A rebound hardness tester throws this body at the work and compares its speeds before and after. Heights are in mm from the ball's tip.

- Carries a 3 mm carbide ball (0.21 g), which must stay seated through every blow.
- Carries a 4 x 5 mm magnet (0.47 g), front end at 11, sensed by a coil outside.
- Carries a catch pin (0.65 g): 4.33 mm plug, 3 mm long, its shoulder resting on the body's rear end at 21.8.
- Complete mass: 5.45 ± 0.05 g.
- Slides dry at 2.05 m/s in a 7 mm bore that is closed behind.
- Below the bore is a 1 mm lip with a 5 mm hole. The ball must reach 0.8 mm below the lip; then the lip must stop the body, with an estimated 650 N.
- A spring, 6.5 mm outside and 5.5 mm inside, pushes on the rear end with up to 1.45 N.
- Yearly need: 1,200.

Ball, magnet and pin weigh 1.33 g, which leaves about 4.1 g for the body. At roughly 521 mm³, stainless steel 304 gives 521 × 0.0079 = 4.1 g. It is also non-magnetic, so the coil senses the magnet through it, and ductile enough to swage.

The ball lies in a cup of its own radius. The rim is swaged in to about 2.65 mm, smaller than the ball, and 0.8 mm of the ball stands out.

A 4.4 mm nose passes the lip. At 1.8 mm from the tip, the lip's 1 mm plus the 0.8 mm of reach, it steps out to 6.4 mm. The step meets the lip over 12.5 mm², so 650 N gives 52 MPa.

Two 6.92 mm lands, each 3 mm long, guide the body near its middle and at its rear. Trapped air would brake it, so three milled flats leave gaps up to 0.4 mm deep along the bore. Magnet and pin share one stepped hole from the rear, its floor at 11 mm.

CAD program (CadQuery, mm):

```python
"""Impact body. Runs on two lands; the flats let the air past. The ball lies in a cup of its own radius, whose rim is swaged over it."""

import cadquery as cq

BORE = 7
COIL_Z = 11
BALL_D, BALL_OUT, SWAGE = 3, 0.8, 0.23
TIP_D, SHOULDER_Z, WAIST_D, LAND_D, LAND_Z, LAND_L, BODY_L = 4.4, 1.8, 6.4, BORE - 0.08, 8, 3, 21.8
WAIST = [(LAND_D, LAND_Z + LAND_L), (WAIST_D, LAND_Z + LAND_L + 1.5), (WAIST_D, BODY_L - LAND_L - 0.5), (LAND_D, BODY_L - LAND_L)]
FLATS, FLAT_R, FLAT_Z, BODY_CHAMFER = 3, 3.1, 7.4, 0.2
MAGNET_HOLE = 4.1
PLUG_D = 4.3
PLUG_L = 3


def section(*corners):
    """The half section of a round piece, from corners (diameter, z)."""
    return cq.Workplane("XZ").polyline([(d / 2, z) for d, z in corners]).close()


swaged = True

body = (
    section((0, BALL_OUT), (TIP_D, BALL_OUT), (TIP_D, SHOULDER_Z), (WAIST_D, SHOULDER_Z), (WAIST_D, LAND_Z - 0.5),
            (LAND_D, LAND_Z), *WAIST, (LAND_D, BODY_L), (0, BODY_L))
    .revolve(360, (0, 0, 0), (0, 1, 0))
    .faces(">Z").edges().chamfer(BODY_CHAMFER)
    .faces(">Z").workplane(origin=(0, 0, BODY_L))
    .cboreHole(MAGNET_HOLE, PLUG_D, PLUG_L, BODY_L - COIL_Z)
)

flats = (
    cq.Workplane("XY", origin=(0, 0, FLAT_Z))
    .polarArray(FLAT_R, 0, 360, FLATS)
    .box(LAND_D, LAND_D, BODY_L, centered=(False, True, False), combine=False)
)
body = body.cut(flats)

body = body.cut(cq.Workplane("XY", origin=(0, 0, BALL_D / 2)).sphere(BALL_D / 2))
if swaged:
    body = body.faces("<Z").edges(cq.selectors.RadiusNthSelector(-1)).chamfer(SWAGE)
else:
    body = body.cut(cq.Workplane("XY").circle(BALL_D / 2).extrude(BALL_D / 2))

result = body
```
